Each end of a servo motor's stator core needs a piece that keeps the coils off the steel and guides the wire during winding. The core face is the datum. It has a 45.5 mm bore, twelve teeth 6.8 mm wide, slots that end 40.3 mm from the axis, and 2 mm holes at a radius of 41 mm at 90, 210 and 330 degrees. Slot liners 0.5 mm thick stand 3.5 mm out of the core. Coils fill radii from 25 to 40 mm. At one end a board 84 mm across and 1.6 mm thick sits 12 mm above the core, with 6 mm notches at 60, 180 and 270 degrees. The housing's bore is 85 mm, and copper may reach 130 °C, at which thermistors stop the motor. Two go in each motor: 10,000 a year.

Wire is pulled tight over this part and later runs hot, so it is moulded in PPS-GF40, stiff and well within its temperature.

A saddle on each tooth lifts the wire 5 mm, clear of the liners' 3.5 mm ends. Its top edges are rounded to 1.5 mm so that the wire is not nicked. The saddles are hollow underneath, which keeps their sides and tops near 1.5 mm and avoids sink marks there. Their ends stay solid, 3.4 mm through the lip and 3.8 mm through the outer wall, and may sink slightly; the faces that would show it, in the bore and towards the housing, bear on nothing.

Inner lips 8.5 mm high stop the turns from sliding into the bore. An outer wall 12 mm high holds them outward and carries the board. Three unevenly spaced lugs on it let the board on in one way only. Three 1.8 mm pegs locate the piece on the core.

The part in FreeCAD (millimetres):

```python
"""End insulator."""

import math
import FreeCAD as App
import Part
from FreeCAD import Vector

DRAFT = 1
STATOR_BORE = 45.5
TEETH, TOOTH_W, SLOT_MOUTH, SLOT_FROM, SLOT_TO, SLOT_R, SHOE_ANGLE = 12, 6.8, 2.4, 23.8, 40.3, 0.6, 80
TOOTH_PITCH = 360 / TEETH
PEG_R, PEG_D, PEG, PEG_PLAY, PEG_ANGLES = 41, 2, 3, 0.2, (90, 210, 330)
CAP_D, CAP_PLATE, CAP_WALL_D, CAP_WALL, CAP_DRAFT, CAP_LIP_D, CAP_LIP, SADDLE = 84.6, 1.5, 81.8, 12, 0.75, (46.2, 49.8), 8.5, 5
LINER_T = 0.5
LINER_OUT = 3.5
COIL_FROM = 25
COIL_TO = 40
BOARD_T = 1.6
LUG_W = 5
LUG_ANGLES = (60, 180, 270)

ORIGIN, UP = Vector(0, 0, 0), Vector(0, 0, 1)


def polar(r, angle):
    return r * math.cos(math.radians(angle)), r * math.sin(math.radians(angle))


def lean(height, angle):
    return height * math.tan(math.radians(angle))


def section(*points):
    """A half section of (radius, z) points, to revolve."""
    corners = [Vector(r, 0, z) for r, z in points]
    return Part.Face(Part.makePolygon(corners + corners[:1]))


def sector(z, height, inner, outer, middle, angle):
    profile = section((inner, z), (outer, z), (outer, z + height), (inner, z + height))
    return profile.revolve(ORIGIN, UP, angle).rotated(ORIGIN, UP, middle - angle / 2)


def ring(shape, start=0):
    """Copies of a shape, one per tooth."""
    return [shape.rotated(ORIGIN, UP, start + k * TOOTH_PITCH) for k in range(TEETH)]


def outline(z, corners):
    """A closed wire at height z through (x, y, radius) corners; a radius of 0 leaves the corner sharp."""
    points = [Vector(x, y, z) for x, y, _ in corners]
    bends = []
    for k, (_, _, r) in enumerate(corners):
        p = points[k]
        if not r:
            bends.append((p, None, p))
            continue
        u = (points[k - 1] - p).normalize()
        v = (points[(k + 1) % len(points)] - p).normalize()
        half = u.getAngle(v) / 2
        reach = r / math.tan(half)
        middle = p + (u + v).normalize() * (r / math.sin(half) - r)
        bends.append((p + u * reach, middle, p + v * reach))
    edges = []
    for k, (start, middle, end) in enumerate(bends):
        if middle is not None:
            edges.append(Part.Arc(start, middle, end).toShape())
        edges.append(Part.LineSegment(end, bends[(k + 1) % len(bends)][0]).toShape())
    return Part.Wire(edges)


def slot_side(inset=0):
    """One side of a slot whose middle is the x axis: the points at its mouth, at the shoe's root and at its bottom."""
    half, shoe = math.radians(TOOTH_PITCH / 2), math.radians(SHOE_ANGLE)
    flank = lambda x: x * math.tan(half) - (TOOTH_W / 2 + inset) / math.cos(half)
    mouth = SLOT_FROM + inset / math.sin(shoe)
    root = (mouth * math.tan(shoe) - SLOT_MOUTH / 2 + flank(0)) / (math.tan(shoe) - math.tan(half))
    return [(mouth, SLOT_MOUTH / 2), (root, flank(root)), (SLOT_TO - inset, flank(SLOT_TO - inset))]


def slot_outline(z=0, grow=0):
    """The slot at height z, larger by grow all round."""
    mouth, root, bottom = slot_side(-grow)
    neck = SLOT_MOUTH / 2 + grow
    side = [
        (STATOR_BORE / 2 - 1 - grow, neck, 0),
        (mouth[0] + grow / math.tan(math.radians(SHOE_ANGLE)), neck, 0),
        (*root, SLOT_R + grow),
        (*bottom, SLOT_R + grow),
    ]
    return outline(z, [(x, -y, r) for x, y, r in side] + side[::-1])


def saddle_cores():
    """The saddles are hollow underneath."""
    middle, height = (COIL_FROM + COIL_TO) / 2, SADDLE - CAP_PLATE
    wires = []
    for z in (0, height):
        inset = lean(z, DRAFT)
        x = (COIL_TO - COIL_FROM) / 2 - CAP_PLATE - inset
        y = TOOTH_W / 2 - CAP_PLATE - inset
        r = 0.8 - inset
        wires.append(outline(z, [(middle - x, -y, r), (middle + x, -y, r), (middle + x, y, r), (middle - x, y, r)]))
    return ring(Part.makeLoft(wires, True, True))


def make_end_insulator():
    lip, wall, rim = [d / 2 for d in CAP_LIP_D], CAP_WALL_D / 2, CAP_D / 2

    # Star plate with inner lips, and a saddle on each tooth that backs the liners and lifts the wire over their ends
    plate = section((lip[0], 0), (wall, 0), (wall, CAP_PLATE), (lip[1], CAP_PLATE), (lip[1] - lean(CAP_LIP, DRAFT), CAP_LIP), (lip[0] + lean(CAP_LIP, DRAFT), CAP_LIP))
    cap = plate.revolve(ORIGIN, UP, 360)
    width = TOOTH_W + LINER_T
    saddle = Part.makeBox(wall - lip[1] + 1, width, SADDLE, Vector(lip[1] - 0.6, -width / 2, 0))
    shoulders = [e for e in saddle.Edges if e.CenterOfMass.z > SADDLE - 0.01 and e.BoundBox.XLength > 1]
    saddle = saddle.makeFillet(SADDLE - LINER_OUT, shoulders)
    cap = cap.multiFuse(ring(saddle)).removeSplitter()
    slot = Part.makeLoft([slot_outline(), slot_outline(CAP_LIP, lean(CAP_LIP, CAP_DRAFT))], True, True)
    cap = cap.cut(ring(slot, TOOTH_PITCH / 2))
    cap = cap.cut(saddle_cores())

    # The outer wall carries the board
    top = wall + lean(CAP_WALL, CAP_DRAFT), rim - lean(CAP_WALL, CAP_DRAFT)
    outer_wall = section((wall, 0), (rim, 0), (top[1], CAP_WALL), (top[0], CAP_WALL), (wall, CAP_PLATE))
    cap = cap.fuse(outer_wall.revolve(ORIGIN, UP, 360)).removeSplitter()

    # Pegs enter the core; unevenly spaced lugs let the board on in one way only
    peg = Part.makeCylinder((PEG_D - PEG_PLAY) / 2, PEG, Vector(0, 0, -PEG))
    peg = peg.makeChamfer(0.3, [e for e in peg.Edges if e.CenterOfMass.z < -PEG + 0.01])
    pegs = [peg.translated(Vector(*polar(PEG_R, a), 0)) for a in PEG_ANGLES]
    lugs = [sector(CAP_WALL, BOARD_T, *top, angle, math.degrees(LUG_W / rim)) for angle in LUG_ANGLES]
    return cap.multiFuse(pegs + lugs).removeSplitter()


result = make_end_insulator()
Part.show(result)
```
